Two of these legs hold up a robot hand, on a bench or bolted to a robot's adapter. Each joins a deck whose underside is 52 above the standing plane, by two M4 screws that come down through 5 mm of deck, 25.5 either side of the middle. The adapter lies against the leg's outer face with two M3 screws, 16 either side of the middle and 9 up. Under the leg it has three ribs, 6 wide and 5 high, one in the middle and one 25 to each side. Just below the deck a nut 8 across and 5 high sits in the middle, and a 5.2 mm cable bundle passes through, 11 off the middle and 48 up. Each leg carries up to 35 N at the deck, in any direction. The plant needs 60 a year.

A full plate would block the nut and the cables, so the leg is a U: two uprights 12 wide on a sill 12 high, with an open gap of 38 between them.

It is milled from 7 mm 6061-T6. The thickness comes from the M4 threads in the uprights' ends, which leave 1.5 mm on each side. A push of 35 N square to the leg bends both uprights at the sill by 35 x 40 N mm. Over 2 x 12 x 7² / 6 = 196 mm³ that is 7 MPa.

Three notches, 7 wide and 6.5 high, straddle the adapter's ribs; they have room for 2.5 mm corner radii, which an end mill can cut. Two 3.2 holes take the M3 screws. The middle notch leaves 5.5 mm of sill above it. The leg is the same from both faces, so front and rear use one part.

The model, in CadQuery:

```python
"""Leg. Lies flat: x across, y up from the table."""

import cadquery as cq

M4 = 4
PITCH = {M4: 0.7}
DECK_T = 5
DECK_Z = 57
LEG_W, LEG_T, LEG_GAP, LEG_SILL, LEG_SCREW_X = 62, 7, 38, 12, 25.5
FOOT_NOTCH, FOOT_NOTCH_X, FOOT_HOLE_D, FOOT_HOLE = (7, 6.5), 25, 3.2, (16, 9)  # for an adapter. Unbolted, the hand tips at 13 degrees; at 6 with all fingers to one side
INSIDE_R = 2.5


def tapped(mouths, m, depth):
    """A blind thread, drilled two pitches deeper."""
    return mouths.cboreHole(m - PITCH[m], m, depth, depth + 2 * PITCH[m])


height = DECK_Z - DECK_T
gap = (
    cq.Workplane("XY", origin=(0, LEG_SILL, 0))
    .box(LEG_GAP, height, LEG_T, centered=(True, False, False))
    .edges("|Z")
    .fillet(INSIDE_R)
)
notches = (
    cq.Workplane("XY")
    .pushPoints([(s * FOOT_NOTCH_X, 0) for s in (-1, 0, 1)])
    .rect(FOOT_NOTCH[0], 2 * FOOT_NOTCH[1])
    .extrude(LEG_T)
    .edges("|Z")
    .fillet(INSIDE_R)
)
leg = (
    cq.Workplane("XY")
    .box(LEG_W, height, LEG_T, centered=(True, False, False))
    .cut(gap)
    .cut(notches)
    .copyWorkplane(cq.Workplane("XY", origin=(0, 0, LEG_T)))
    .pushPoints([(s * FOOT_HOLE[0], FOOT_HOLE[1]) for s in (1, -1)])
    .hole(FOOT_HOLE_D, LEG_T)
)
screws = leg.copyWorkplane(cq.Workplane("ZX", origin=(0, height, LEG_T / 2))).pushPoints(
    [(0, s * LEG_SCREW_X) for s in (1, -1)]
)
leg = tapped(screws, M4, 8.2)

result = leg
```
